A rotary selector on a drilling machine has five positions, three feeds with a neutral between each two, and this part shows the operator which one is set. It lies on the selector's flat skirt, 76 mm across, round a knob of 44 mm, and turns with them past a fixed index line that starts 37 mm above the axis; the selector's crank, of 45 mm radius, stands square to the shifting direction at the middle feed and moves the gears by 11 mm from each position to the next. Wet and oily fingers wipe over it, it carries no load, and 300 are wanted each year.

The marks must stay readable under oil and rubbing, so they are cut into the metal: grooves 0.4 mm wide and 0.3 mm deep, engraved by the same laser that cuts the ring from 1 mm aluminium sheet. Anodising protects it from the coolant.

The ring matches the skirt's 76 mm, which brings the marks to within 1 mm of the visible index line. Its 44.5 mm hole clears the knob.

Feeds have ticks 8 mm long and neutrals 4 mm, so they can be told apart at a glance. The ticks are not evenly spaced. The gears move in equal steps of 11 mm, but a crank of 45 mm turns asin(11 / 45) = 14.1 degrees for the first step and reaches asin(22 / 45) = 29.3 degrees after the second. Even spacing would put the neutrals' ticks 0.3 mm off the line.

Two holes for M3 screws on a 58 mm circle fix the ring, so that it cannot creep round on the skirt. They lie well to the side of the ticks.

The part in FreeCAD (millimetres):

```python
"""Feed scale. It has a long tick for each feed, and a short one for each neutral between them.
It is drawn upside down: at the middle feed y points down on the machine, and the ticks, toward -y, lie at the top."""

import math
import FreeCAD as App
import Part
from FreeCAD import Vector

Z = Vector(0, 0, 1)


def polar(r, angle):
    return r * math.cos(math.radians(angle)), r * math.sin(math.radians(angle))


def circle_of(place, d, count, start=0):
    return [place + Vector(*polar(d / 2, start + 360 * k / count), 0) for k in range(count)]


LOOSE = 0.25
CLEAR = {3: 3.4, 4: 4.5, 5: 5.5, 6: 6.6, 8: 9, 10: 11, 12: 13.5, 16: 17.5, 20: 22, 24: 25}
LABEL = 1
SPEED_THROW = 32
RANGE_THROW = 36
FEED_THROW = 22
CRANK_R = 45
FORK_SETTINGS = (-SPEED_THROW, 0, SPEED_THROW), (0, RANGE_THROW / 2, RANGE_THROW), [k * FEED_THROW / 2 for k in range(-2, 3)]
FEED_SKIRT = (76, 4)
FEED_KNOB = (44, 40)
FEED_TICKS = [(math.degrees(math.asin(at / CRANK_R)) - 90, 4 if k % 2 else 8) for k, at in enumerate(FORK_SETTINGS[2])]  # angle, length
FEED_SCALE_SCREWS = (3, 4, circle_of(Vector(0, 0, LABEL), 58, 2, 16))  # d, length, places


def boss(d, z0, z1, place=Vector()):
    """A cylinder from z0 to z1 of the place."""
    return Part.makeCylinder(d / 2, z1 - z0, place + Vector(0, 0, z0))


def drilled(screws):
    """Clearance holes for the screws."""
    d, length, places = screws
    return [boss(CLEAR[d], -length, 0, place) for place in places]


def slot(width, length, depth, place):
    """A round-ended slot along y of the place, from its floor outward."""
    r = width / 2
    h = length / 2 - r
    a, b, c, d = Vector(r, -h, 0), Vector(r, h, 0), Vector(-r, h, 0), Vector(-r, -h, 0)
    outline = Part.Wire([
        Part.LineSegment(a, b).toShape(),
        Part.Arc(b, Vector(0, h + r, 0), c).toShape(),
        Part.LineSegment(c, d).toShape(),
        Part.Arc(d, Vector(0, -h - r, 0), a).toShape(),
    ])
    return Part.Face(outline).extrude(Vector(0, 0, depth)).transformed(place.toMatrix())


part = boss(FEED_SKIRT[0], 0, LABEL)
cuts = [boss(FEED_KNOB[0] + 2 * LOOSE, 0, LABEL)]
cuts += drilled(FEED_SCALE_SCREWS)
for angle, length in FEED_TICKS:
    turn = App.Rotation(Z, angle - 90)
    middle = Vector(0, (FEED_SKIRT[0] - length) / 2 - 1, LABEL - 0.3)
    cuts.append(slot(0.4, length, 0.3, App.Placement(turn.multVec(middle), turn)))

for tool in cuts:
    part = part.cut(tool)

result = part.removeSplitter()
Part.show(result)
```
